An underwater motor housing has a service opening in its foot, and this part closes it. The opening is a 30 mm bore, 8 mm deep from the foot's face, with a chamfered mouth. At the bottom a shoulder narrows it to 28 mm. When the housing is mounted, a flat plate lies right across the foot, so nothing may stand proud; the plate also keeps the part from falling out.

Water gets in between plate and foot, at up to 0.5 MPa. The inside must stay dry. A technician opens it with ordinary hand tools after taking the housing off its plate, and there is no room for a tool round the edge. We build 40 a year.

Since the plate shuts it in, the lid needs no thread or screws of its own. It is a plain turned plug in anodised aluminium, 29.9 mm across and 7.7 mm thick, so its outer face lies 0.3 mm inside the foot's. A lid of 8 mm would have nothing to spare: turned to the general tolerance ISO 2768-m, the 8 mm seat may be 0.2 mm shallow, and the lid would stand proud by that and by its own error. Held to 7.7 ±0.1 mm, anodising included, the thickest lid is 7.8 mm and just flush in the shallowest seat, 8 − 0.2 = 7.8 mm. At the other limits the lid can shift 8.2 − 7.6 = 0.6 mm before it meets the plate; the groove then ends 4.65 + 0.6 = 5.25 mm from the shoulder, still in the plain bore.

An O-ring of 2 mm section seals it in a groove 2.65 mm wide with a 26.8 mm root, which squeezes the ring by 20%. Pressure pushes the lid inward with 0.5 · 707 = 353 N, onto the shoulder, so depth only seats it harder. Bending is about 2 MPa. The thickness comes from the depth of the seat and the room for the groove, not from strength.

The ring's grip makes it hard to remove, so the outer face has an M4 hole, 4 mm deep. Any M4 screw turned into it serves as a handle. The hole is blind and leaves 3.7 mm of metal under it.

CAD program (build123d, mm):

```python
"""Can lid. z = 0 is its inner face, which lies on the shoulder; the outer face, 0.3 inside the foot's, is at z = 7.7."""

from dataclasses import dataclass
from build123d import *

PITCH = {2: 0.4, 2.5: 0.45, 3: 0.5, 4: 0.7, 6: 1}  # ISO 261 coarse threads
SLIP = 0.1
CORD_ROOM = 1.6
GROOVE_W = 2.65
GROOVE_AT = 2  # from a shoulder to its O-ring groove
LID_D, LID_T, LID_THREAD = 30, 7.7, 4  # the bore in the foot, the lid's thickness (within 0.1, so that it never stands proud of its 8 mm seat) and the depth of its M4 hole


def thread(male, d, pitch, start, end):
    """A thread between two points, or between two heights on the z axis."""
    start, end = ([0, 0, p] if isinstance(p, (int, float)) else list(p) for p in (start, end))
    return {"male": male, "d": d, "pitch": pitch, "from": start, "to": end}


@dataclass
class Turned:
    """A round piece: outside and inside as (diameter, z) with z rising, a third number being the radius of an arc to that point; grooves and inner recesses as (root diameter, z, width)."""

    outside: list
    inside: list = ()
    grooves: list = ()
    recesses: list = ()
    threads: list = ()

    def section(self):
        low, high = self.outside[0][1], self.outside[-1][1]
        points = [*self.outside, *reversed(self.inside or [(0, low), (0, high)]), self.outside[0]]
        with BuildSketch(Plane.XZ) as half:
            with BuildLine():
                for (d0, z0, *_), (d1, z1, *radius) in zip(points, points[1:]):
                    if radius:
                        RadiusArc((d0 / 2, z0), (d1 / 2, z1), -radius[0])
                    elif (d0, z0) != (d1, z1):
                        Line((d0 / 2, z0), (d1 / 2, z1))
            make_face()
            for cuts, side in ((self.grooves, Align.MIN), (self.recesses, Align.MAX)):
                for d, z, width in cuts:
                    with Locations((d / 2, z)):
                        Rectangle(2, width, align=(side, Align.MIN), mode=Mode.SUBTRACT)
        return half.sketch


def lower_end(d, z, size=0.5):
    """The chamfered end with which an outside starts; with a negative size, the mouth of a bore."""
    return [(d - 2 * size, z), (d, z + abs(size))]


def upper_end(d, z, size=0.5):
    return [(d, z - abs(size)), (d - 2 * size, z)]


def o_ring_groove(bore, z, room=CORD_ROOM):
    return bore - 2 * room, z, GROOVE_W


CAN_LID = Turned(
    outside=[*lower_end(LID_D - SLIP, 0, 0.3), *upper_end(LID_D - SLIP, LID_T, 0.3)],
    inside=[(0, 0), (0, LID_T - LID_THREAD), (4, LID_T - LID_THREAD), (4, LID_T)],  # a screw in this hole pulls it out
    grooves=[o_ring_groove(LID_D, GROOVE_AT)], threads=[thread(False, 4, PITCH[4], LID_T, LID_T - LID_THREAD)])
outline = CAN_LID

with BuildPart() as piece:
    revolve(outline.section(), Axis.Z)

result = piece.part
```
